- Two of these hold the side plates of a wafer-frame rack apart near the floor; 1,200 a year.
- Plates: inner faces 265 mm apart. Each has one 3.4 mm hole per bar, 6 mm above the feet, whose M3 screw reaches 8.5 mm past the inner face.
- The machine's lift locates the rack on this piece, which must be 20 mm wide there.
- A cover sheet lies on top, its underside 11 mm above the feet. At the front place it is fixed by two M3 × 8 countersunk screws, 100 mm either side of centre; at the rear place it only rests.
- The plates carry the rack's weight, so this piece must stay clear of the floor.
- All cross members in a rack must match in length within 0.05 mm.
- Wet washing, clean room.

Length and width are given, which leaves the height and the threads. I take 20 × 10 mm flat bar in 6061-T6. With its top against the cover at 11 mm, the underside clears the floor by 1 mm, and the end hole falls at mid-height with 3.5 mm of metal above and below the M3 thread.

Stock bar needs only sawing, but a saw cannot match lengths within 0.05 mm, so both ends are milled. Each end is threaded 12 mm deep in a 14.5 mm drilling, more than the 8.5 mm that the screw uses.

The cover's two M3 threads go right through, so they drain and either wide face can be up. I put them in every bar: the pair stays empty at the rear, and the shop makes and stocks one part. Tumbling removes the burrs before anodising.

CAD program (build123d, mm):

```python
"""Lower bar, centred on the origin, which lies 6 mm above the rack's feet; z is up."""

from build123d import *

WIDTH = 287
PLATE_T = 11
SPAN = WIDTH - 2 * PLATE_T
THREAD_PITCH = {2.5: 0.45, 3: 0.5, 4: 0.7}
END_THREAD, END_DRILL = 12, 14.5  # depths in the ends of the bar
COVER_SCREW, COVER_SCREW_X = 3, (-100, 100)
BAR_W, BAR_H = 20, 10
BAR_SCREW = 3


def tapped_ends(size, holes):
    """Blind threads in both ends of a cross member."""
    for side in (-1, 1):
        with Locations(*[Plane((side * SPAN / 2, y, z), z_dir=(side, 0, 0)) for y, z in holes]):
            Hole(size / 2, END_THREAD)
            Hole((size - THREAD_PITCH[size]) / 2, END_DRILL)


with BuildPart() as bar:
    Box(SPAN, BAR_W, BAR_H)
    tapped_ends(BAR_SCREW, [(0, 0)])
    # One bar serves both places; these threads stay empty in the rear one
    with Locations(*[(x, 0) for x in COVER_SCREW_X]):
        Hole(COVER_SCREW / 2)

result = bar.part
```
